The turning head of a 300 kg loading arm is a square box with 2 mm walls. Two link pins cross it, and each pin end sits in a boss that passes through the side wall. The wall alone is too thin to hold those bosses, so design the reinforcement inside it, one for each side.

Datum: the head's centre plane, midway between the pins. The side wall's inner face is at 118 mm, and the front and rear walls are 236 mm apart inside. The pins are 100 mm above and below the datum, 30 mm in front of the head's centre. Each boss has a 44 mm collar from 74.5 to 84.5 mm. The moving links reach out to 74 mm.

A link loads one boss with up to 50 kN, centred 61 mm from the datum plane. Wash water gets in. 120 a year.

The load hangs inboard of the wall, so each boss needs a second support as far from the wall as the links allow. A channel does this: its web stands at 76 mm, 2 mm clear of the links, and its 42 mm flanges reach back to the side wall and box it in.

The channel is made of 5 mm sheet. Web and wall are 40.5 mm apart between middles, so the web takes 50 × 58 / 40.5 = 72 kN. The welded collar passes this into the sheet round a 44.2 mm hole: 72,000 / (π × 44.2 × 5) = 104 MPa. At the hole's flanks that is pure shear, equivalent to 104 × √3 = 180 MPa, against a yield of 210 for 304. In 3 mm sheet it would be about 290 MPa, over the yield by more than a third. This is the tight spot, and it should be strain-gauged under load. The weld must be as thick as the sheet, so both collars are welded to the web from both faces, before the channel goes into the head.

The channel is 280 mm high, 40 mm beyond each pin, and 235.8 mm long to fit between front and rear walls. It is laser-cut and folded twice. The flanges' free corners are chamfered 4 mm to clear the bends of the head. A 110 mm window behind the pins saves about 0.4 kg.

The window also lets wash water in. The gaps that the chamfers leave at the bends of the head are only about 2 mm wide, and weld or fat can shut them: water would then stand about 80 mm deep on the lower flange, up to the window's edge. So each flange has a 12 mm drain hole, midway along it and midway between web and wall. Both flanges have one, since the same part is fitted upside down on the other side.

CAD program (build123d, mm):

```python
"""Head cheek. A channel that boxes in the side wall round both link pins.
x runs outward from the web's face, which lies 76 from the head's centre plane; z = 0 is midway between the pins, and -y is the front."""

from build123d import *

PIN_Y = -30
PIN_SPACING = 200
WELD_GAP = 0.2
HEAD = 240
HEAD_WALL = 2
HEAD_IN = HEAD / 2 - HEAD_WALL
CHEEK_X, CHEEK_H, CHEEK_T, CHEEK_WINDOW = 76, 280, 5, 110
CHEEK_DRAIN = 12  # in both flanges, since either may be the lower one
BOSS_D = 44


def corner(sketch, point):
    return sketch.vertices().sort_by_distance((*point[:2], 0))[0]


def folded_section(plane, path, t, r):
    """The section of a sheet that is folded along path with inside radius r; the metal lies on the left."""
    ways = [(Vector(b) - Vector(a)).normalized() for a, b in zip(path, path[1:])]
    lefts = [Vector(-w.Y, w.X) for w in ways]
    far = [tuple(Vector(p) + (a + b) * (t / (1 + a.dot(b))))[:2] for p, a, b in zip(path, lefts[:1] + lefts, lefts + lefts[-1:])]
    with BuildSketch(plane) as section:
        Polygon(*path, *far[::-1], align=None)
        for k in range(1, len(path) - 1):
            outside, inside = (path[k], far[k]) if ways[k - 1].cross(ways[k]).Z > 0 else (far[k], path[k])
            fillet(corner(section, outside), r + t)
            fillet(corner(section, inside), r)
    return section.sketch


reach, h = HEAD_IN - CHEEK_X, CHEEK_H / 2
with BuildPart() as cheek:
    extrude(folded_section(Plane.XZ, [(reach, h), (0, h), (0, -h), (reach, -h)], CHEEK_T, 4), HEAD_IN - WELD_GAP / 2, both=True)
    chamfer(cheek.edges().filter_by(Axis.Z).group_by(Axis.X)[-1], 4)
    with BuildSketch(Plane.YZ):
        with Locations((PIN_Y, 0)), GridLocations(0, PIN_SPACING, 1, 2):
            Circle(BOSS_D / 2 + WELD_GAP / 2)
        with Locations((-PIN_Y, 0)):
            Circle(CHEEK_WINDOW / 2)
    extrude(amount=CHEEK_T, mode=Mode.SUBTRACT)
    with BuildSketch(Plane.XY), Locations(((CHEEK_T + reach) / 2, 0)):
        Circle(CHEEK_DRAIN / 2)
    extrude(amount=CHEEK_H, both=True, mode=Mode.SUBTRACT)

result = cheek.part
```
